Please draw the tyre for a guide roller. Four of them carry a light carriage, so we need 8,000 a year.

Each tyre runs in a groove in the side of an anodised aluminium rail. The groove's mouth is 6.4 mm high, its flanks lean at 45° and it is 0.8 mm deep. The roller's axis stands 4 mm outside the rail's side, at the groove's mid-height. The tyre must carry load in both directions along its axis, as well as across it. At a stall the four together carry about 100 N, by estimate.

Inside go two MR74ZZ ball bearings, 4 x 7 x 2.5 mm. A steel shim 5.5 mm across and 1.00 mm thick lies between their inner rings. An M4 screw clamps rings and shim together, and that clamp force must not pass through the balls. The rail is dry and dusty, and the roller should run quietly.

The groove decides the outside. A tyre 9.2 mm across and 6.4 mm high, with 0.6 mm bevels at 45°, lies on both flanks and stays 0.2 mm off the groove's floor. It is held up, down and sideways with a single shape.

Acetal runs quietly on anodised aluminium without grease, and it turns cleanly from rod. Each bevel is cut in the same chucking as the bearing seat inside it, so the two run true.

The seats are 6.96 mm, 0.04 mm under the bearing, for a press fit, with a 0.15 mm lead. That leaves 1.1 mm of wall between the bevels. Between the seats stands a rib for the outer rings. It is 0.95 mm thick, less than the 1.00 mm shim, so the screw closes on the inner rings and the balls stay free. The price is about 0.05 mm of end play if the press fit ever slackens. The rib's 6.2 mm bore clears the shim.

The part in CadQuery (millimetres):

```python
"""Roller. A tyre with a bearing seat at each end, and a rib between them for the outer rings."""

import cadquery as cq

BEAM_W, BEAM_H = 24, 8
LIP = 0.8
ROLLER_Y = 16
ROLLER_D, ROLLER_H = 9.2, BEAM_H - 2 * LIP
ROLLER_EDGE = (ROLLER_D + BEAM_W) / 2 - ROLLER_Y  # the roller's bevels lie on both flanks of the groove
BEARING_D = 7
SHIELD_D = 6.2
SEAT_D, SEAT_LEAD = BEARING_D - 0.04, 0.15  # pressed in
ROLLER_RIB = 0.95

seat_depth = (ROLLER_H - ROLLER_RIB) / 2

roller = (
    cq.Workplane("XY")
    .cylinder(ROLLER_H, ROLLER_D / 2)
    .edges("%CIRCLE")
    .chamfer(ROLLER_EDGE)
    .faces(">Z")
    .workplane()
    .hole(SHIELD_D)
    .faces(">Z")
    .workplane()
    .hole(SEAT_D, seat_depth)
    .faces("<Z")
    .workplane()
    .hole(SEAT_D, seat_depth)
    .faces("<Z or >Z")
    .edges(cq.selectors.RadiusNthSelector(0))
    .chamfer(SEAT_LEAD)
)

result = roller
```
